One part, two places in each key box, hence 8,000 a year.

In the first place it lies upright in a 13 mm hole in the box's top, resting on the rim. It carries a 37 g steel tool and the end of a chain, and a fingertip hooks into it to pull the tool out. It passes through the tool's cross hole, 3.5 mm in diameter through an 8 mm bar, and through a chain link that is 4 x 2.6 mm inside.

In the second place it closes the chain's other end inside the box. There it must not pass a 7.5 mm hole when the chain is jerked tight by hand.

Assemblers fit it without welding, and it must not come off by itself. Indoors, touched by bare hands.

This is a split ring: two close turns of spring wire that can be wound through hole and link and then close again. Stainless 301 is springy enough for that and needs no plating, which winding on would scratch.

The outside diameter is 20 mm. On the 13 mm hole the ring sinks only 2.4 mm below the surface, so it stands up for the finger. It measures 17.6 mm inside, and the tool's end takes a few millimetres of that. It is also far too large for the 7.5 mm hole.

The wire is 1.2 mm. Two turns side by side measure 2.4 mm and fit the link's 2.6 mm. Curving through the 8 mm bar they need about 2.7 mm of the 3.5 mm hole.

The ring is coiled from stock wire and tumbled to take off the sharp cut ends. The weight it carries is trifling; the jerk at the end of the chain is to be tested.

CAD program (OpenSCAD, mm):

```openscad
// Ring.

$fn = 96;

RING_D = 20;
RING_WIRE = 1.2;
RING_R = (RING_D - RING_WIRE) / 2;

// section of one turn
module turn() {
    translate([RING_R, 0.95 * RING_WIRE / 2])
        circle(d = RING_WIRE);
}

// a split ring's two close turns, without their crossover; drawn 0.06 mm into each other, as one solid
module ring() {
    rotate_extrude()
        union() {
            turn();
            translate([0, -0.95 * RING_WIRE])
                turn();
        }
}

ring();
```
